A cleaning robot has an open waist where a lidar looks out, and a visible floor must cover the chassis plate there. Take x from the middle, y rearward and z from the plate's top. Three M4 pillars, 15 mm high, stand at (0, -372) and (±205, -366). The nose's inner face is at y -383 with 69 mm corners and sides at x ±301, widening to ±307 at y -298; behind that, the fenders' edges are at x ±280. Two supports start at y -252. The right one has a flat front from x 57 to 109, then sweeps back 35° on a 238 mm radius to x 223; the left one runs from -62 to -114, then on 328 mm to -266. An 8 mm water tube passes at (247.5, -190). The plate has a window from x 150 to 296 and y -146 to 43, which runs on to y 92 beyond x 276; the plate's corner at (276, 43) is rounded to 6 mm. The floor must reach y 46, carries no load, gets wet, and is needed 300 times a year.

With no load to carry, a 1.52 mm sheet of 5052 aluminium is enough. It bends well, and anodising protects it from water without paint.

The outline is laser cut. It keeps about 1 mm from the nose, the fenders and both supports, so the floor slides in from the front after the frame is welded. Three 4.5 mm holes take the screws into the pillars. The pillars stand only at the front, so the rear edge is bent down 16.5 mm and stands on the chassis plate. The supports divide that edge into three flanges, one in the middle and one at each side. The right one stands only 1.5 mm behind the plate's window, and its outer 5 mm hang over it. All three pass the supports' feet by 1 mm, where a weld bead would hold square corners off the plate, so their lower corners beside the supports have 5 mm chamfers.

On the left, the strip beside the wide support narrows from 41 mm at y -110 to only 12 mm. A strip that ended at y -110 would avoid the narrow part, but it would miss y 46 by 156 mm, leave the plate bare there, and give this end neither pillar nor flange. So the strip runs on to y 46 and ends in the left flange, 12 mm wide, of which the chamfer leaves 7 mm to stand on. A 14 mm hole takes a grommet for the water tube. There are also five 5 mm holes and one of 8 mm in the middle strip.

The model, in OpenSCAD:

```openscad
// Waist floor. The bright sheet between nose, fenders and supports; three rear flanges stand on the chassis plate. Here z is measured from the ground, and the plate's top lies at 211.35.

$fn = 360;
eps = 0.01;

T15 = 1.52;
T64 = 6.35;
BEND_R = 2;
WALL = 3;
CLEAR_4 = 4.5;  // clearance holes for screws
NOSE_Y = -392;
NOSE_HALF = 309;
NOSE_FLARE = 4.1;
NOSE_R = 78;
BASE_CREASE = 200;  // the covers lean in above this height
BASE_TUCK = 11.5;
BASE_TOP = 229;
NOSE_SEAM_Y = -296;
FENDER_IN = 280;
CHASSIS_Z = 205;
CHASSIS_TOP = CHASSIS_Z + T64;
SUPPORTS = [[57, 109, 223, 238], [62, 114, 266, 328]];  // right, left: inner wall, end of the flat front, outer wall, radius of the sweep
SUPPORT_Y = [-252, 335];
SUPPORT_SWEEP = 35;
SUPPORT_GAP = 1;
FLOOR_LIFT = 15;  // the bright floor of the waist
FLOOR_BACK = 46;
FLOOR_BEVEL = 5;  // clears the supports' weld beads
FLOOR_TOP = CHASSIS_TOP + FLOOR_LIFT + T15;
FLOOR_SCREWS = [[-205, -366], [0, -372], [205, -366]];
FLOOR_HOLES = [  // behind the lidar, by diameter
    [5, [[-4, -215], [5, -215], [14, -215], [-56, -130], [-48, -130]]],
    [8, [[-20, -50]]]
];
DUCT_AT = [247.5, -190];
TUBE_HOLE = 14;

function unit(v) = v / norm(v);

// The arc of radius r that rounds corner b between a and c.
function arc(a, b, c, r) =
    let (
        p = unit(b - a),
        q = unit(c - b),
        s = sign(cross(p, q)),
        turn = acos(p * q),
        centre = b - p * r * tan(turn / 2) + s * r * [-p.y, p.x],
        start = atan2(p.y, p.x) - s * 90,
        n = max(1, ceil($fn * turn / 360))
    )
    [for (i = [0 : n]) centre + r * [cos(start + s * turn * i / n), sin(start + s * turn * i / n)]];

// A face from corners [u, v, radius].
module outline(corners) {
    n = len(corners);
    xy = [for (c = corners) [c[0], c[1]]];
    polygon([for (i = [0 : n - 1])
        each corners[i][2] > 0
            ? arc(xy[(i + n - 1) % n], xy[i], xy[(i + 1) % n], corners[i][2])
            : [xy[i]]]);
}

module rounds(spots, d) {
    for (p = spots) translate(p) circle(d = d);
}

function nose_half(y) = NOSE_HALF + (y - NOSE_Y) * tan(NOSE_FLARE);

module nose_face(inset, back) {
    shift = inset / cos(NOSE_FLARE);
    front = NOSE_Y + inset;
    rear_x = nose_half(back) - shift;
    front_x = nose_half(front) - shift;
    outline([
        [rear_x, back, 0],
        [-rear_x, back, 0],
        [-front_x, front, NOSE_R - inset],
        [front_x, front, NOSE_R - inset]
    ]);
}

module support_gap(support) {
    inner = support[0];
    flat = support[1];
    outer = support[2];
    sweep = support[3];
    front = SUPPORT_Y[0];
    rear = SUPPORT_Y[1];
    g = SUPPORT_GAP;
    outline([
        [inner - g, rear, 0],
        [inner - g, front - g, 1],
        [flat + g * tan(SUPPORT_SWEEP / 2), front - g, 4],
        [outer + g, front + (outer - flat) * tan(SUPPORT_SWEEP) - g * tan((90 - SUPPORT_SWEEP) / 2), sweep + g],
        [outer + g, rear, 0]
    ]);
}

module floor_edge() {
    difference() {
        union() {
            nose_face((BASE_TOP - BASE_CREASE) * tan(BASE_TUCK) + WALL + 0.8, NOSE_SEAM_Y - 2);
            translate([-FENDER_IN + 1, NOSE_SEAM_Y - 10])
                square([2 * (FENDER_IN - 1), FLOOR_BACK + 5 - NOSE_SEAM_Y + 10]);
        }
        for (side = [0, 1])
            mirror([side, 0, 0]) support_gap(SUPPORTS[side]);
    }
}

module folded_sheet() {
    translate([-320, 0, 0]) rotate([90, 0, 90]) linear_extrude(640)
        outline([
            [FLOOR_BACK, CHASSIS_TOP, 0],
            [FLOOR_BACK, FLOOR_TOP, BEND_R + T15],
            [NOSE_Y, FLOOR_TOP, 0],
            [NOSE_Y, FLOOR_TOP - T15, 0],
            [FLOOR_BACK - T15, FLOOR_TOP - T15, BEND_R],
            [FLOOR_BACK - T15, CHASSIS_TOP, 0]
        ]);
}

// the flanges' lower corners beside the supports
module flange_bevels(support) {
    left = support[0] - SUPPORT_GAP;
    right = support[2] + SUPPORT_GAP;
    low = FLOOR_BEVEL + eps;
    translate([0, FLOOR_BACK + 1, CHASSIS_TOP]) rotate([90, 0, 0]) linear_extrude(T15 + 2)
        polygon([
            [left - low, -eps],
            [right + low, -eps],
            [right - eps, low],
            [left + eps, low]
        ]);
}

difference() {
    intersection() {
        folded_sheet();
        translate([0, 0, 200]) linear_extrude(40) floor_edge();
    }
    for (side = [0, 1])
        mirror([side, 0, 0]) flange_bevels(SUPPORTS[side]);
    translate([0, 0, FLOOR_TOP - 3]) linear_extrude(3 + eps) {
        rounds(FLOOR_SCREWS, CLEAR_4);
        rounds([DUCT_AT], TUBE_HOLE);
        for (h = FLOOR_HOLES) rounds(h[1], h[0]);
    }
}
```
